This is the lower half of the right wing's arm on a toy bee; it carries the hinge and is driven to flap. Datum: middle of the hinge axis, x forward along it, y left (the wing points to -y), z up from the wing.

- Hinge pin: 2 mm, turns with the arm; from x 9.2 to 12.7 it has a knurl 2.12 mm over the crests.
- Body slot: 26 mm along x, from y 4.1 to -5.3, with bearing saddles of 3.95 mm radius under both ends.
- Film: 0.3 mm, centred on z 0. A cover above it copies your outline and completes a 7.6 mm barrel; its channel is 4.8 mm wide.
- Studs: 3 mm shanks at (1.6, -13.6), (-1.5, -30.5) and (-5.8, -45.4), down to z -2.55 with the last 0.3 mm bevelled, cemented; each may be pulled with 90 N.
- Drive: a bar at x 5.1 to 7.5 presses down 9 mm inboard of the hinge, with up to 4.3 N. Stay within 10.8 mm of the axis there.

Yearly need: 200,000.

One ABS moulding carries hinge, lever and stud sockets, because ABS takes cement and is stiff enough for the lever.

The blade is 1.8 mm thick, with its lower edges rounded, and tapers to a tip 51 mm out, just past the last stud. The barrel is a half-round of 3.8 mm radius, hollowed between its ends. At each end a full round hub, 4.6 mm across and 3.5 mm long, holds the pin and fits the cover's channel. The front hub's bore is 1.98 mm and grips the knurl. The rear one is 2.1 mm, so the pin slides through it.

The lever is 3.6 mm wide with a rounded top of 1.2 mm radius where the bar slides. Its shank is 1.7 mm thick: 4.3 N x 5 mm gives 22 N mm, or 12 MPa.

Under each stud a 6.4 mm boss holds a blind socket 3.04 mm wide. The cement has 2.1 mm of full shank above the bevel, about 20 mm², so a 90 N pull is 4.5 MPa.

The model, in build123d:

```python
"""Right spar."""

from math import radians, tan
from build123d import *

DRAFT = 0.75
SLOPE = tan(radians(DRAFT))
GAP = 0.1  # how far a boss and the lever's knob widen toward their roots
BORE_KNURL = 1.98
BORE_GEAR = 2.1
SIDES = (1, -1)  # front, rear
BARREL_R, BARREL_HALF, HUB_R, HUB_L = 3.8, 12.7, 2.3, 3.5
HINGE_POINT = 0.4
SPAR_T, FILM_T = 1.8, 0.3
SPAR_FRONT = [(10.6, 0), (9.3, 20), (5.3, 34.5), (-0.3, 47.5)]
SPAR_TIP = (-6.5, 51)
SPAR_REAR = [(-11.1, 43.3), (-8.6, 31), (-7.2, 20), (-6.5, 0)]
STUDS = [(1.6, 13.6), (-1.5, 30.5), (-5.8, 45.4)]
STUD_D = 3
STUD_BOSS_D = 6.4
STUD_TIP_D, STUD_TIP_H = 3.8, 0.7  # on the end of a boss
LEVER_X, LEVER_W, KNOB_AT, KNOB_R = 5.8, 3.6, (-9, -1.35), 1.2  # the inner lever
ON_END = (Align.CENTER, Align.CENTER, Align.MIN)


def post(at, d, root, tip, mode=Mode.ADD, plane=Plane.XY, draft=True):
    """A boss or hole square to the plane, d across at its tip."""
    with Locations(Plane(plane.from_local_coords((*at, root)), plane.x_dir, plane.z_dir * (1 if tip > root else -1))):
        if draft:
            Cone(d / 2 + abs(tip - root) * SLOPE, d / 2, abs(tip - root), align=ON_END, mode=mode)
        else:
            Cylinder(d / 2, abs(tip - root), align=ON_END, mode=mode)


def spar_blade(low, high):
    with BuildSketch(Plane.XY.offset(low)) as outline:
        with BuildLine():
            Spline(*SPAR_FRONT)
            ThreePointArc(SPAR_FRONT[-1], SPAR_TIP, SPAR_REAR[0])
            Spline(*SPAR_REAR)
            Line(SPAR_REAR[-1], SPAR_FRONT[0])
        make_face()
    with BuildPart() as blade:
        extrude(outline.sketch, high - low)
        outer = blade.faces().sort_by(Axis.Z)[-1 if high > 0 else 0]
        fillet(outer.edges().filter_by(lambda e: e.center().Y > 1), 0.8)
    return blade.part


def stud_boss(face):
    """Under the spar, round a stud's shank: a boss with a rounded edge and a small tip."""
    r, tip, low = STUD_BOSS_D / 2, STUD_TIP_D / 2, face - SPAR_T
    with BuildPart() as boss:
        with BuildSketch(Plane.XZ) as section:
            Polygon((0, face + 1), (0, low - STUD_TIP_H), (tip - 0.4, low - STUD_TIP_H), (tip, low), (r, low), (r + GAP, face + 1), align=None)
            fillet(section.vertices().group_by(Axis.Y)[1].sort_by(Axis.X)[-1], 0.9)
        revolve(axis=Axis.Z)
    return boss.part


def make_spar_left():
    under = -FILM_T / 2
    (r, n), shank = KNOB_AT, (-1.9, -3.6)
    with BuildPart() as spar:
        add(spar_blade(under, under - SPAR_T))
        post((0, 0), 2 * BARREL_R, -BARREL_HALF, BARREL_HALF, plane=Plane.YZ, draft=False)
        split(bisect_by=Plane.XY.offset(under), keep=Keep.BOTTOM)
        post((0, 0), 2 * HUB_R, HUB_L - BARREL_HALF, BARREL_HALF - HUB_L, Mode.SUBTRACT, Plane.YZ, draft=False)
        for end in SIDES:
            post((0, 0), 2 * HUB_R, end * BARREL_HALF, end * (BARREL_HALF - HUB_L), plane=Plane.YZ, draft=False)
        with BuildSketch(Plane.YZ.offset(LEVER_X - LEVER_W / 2)):  # the lever that the bar presses down
            with BuildLine():
                Polyline((r + KNOB_R, n), (r + KNOB_R + GAP, shank[0]), (-BARREL_R - 0.15, shank[0]), (-BARREL_R - 0.05, under), (-3, under), (-1, shank[1]), (r - KNOB_R + 0.3, shank[1]), (r - KNOB_R, n))
                ThreePointArc((r - KNOB_R, n), (r, n + KNOB_R), (r + KNOB_R, n))
            make_face()
        extrude(amount=LEVER_W, dir=(1, 0, 0))
        with Locations(*STUDS):
            add(stud_boss(under - SPAR_T))
        for at in STUDS:
            post(at, STUD_D + 0.04, 0, under - 2 * SPAR_T + 0.95, Mode.SUBTRACT, draft=False)
        post((0, 0), BORE_KNURL, 0, BARREL_HALF, Mode.SUBTRACT, Plane.YZ, draft=False)  # the pin is tight in the front hub only
        post((0, 0), BORE_GEAR, -BARREL_HALF, 0, Mode.SUBTRACT, Plane.YZ, draft=False)
        with Locations(Plane.YZ.offset(BARREL_HALF - HINGE_POINT)):
            Cone(BORE_KNURL / 2, BORE_KNURL / 2 + HINGE_POINT, HINGE_POINT, align=ON_END, mode=Mode.SUBTRACT)
    return spar.part


result = mirror(make_spar_left(), Plane.XZ)
```
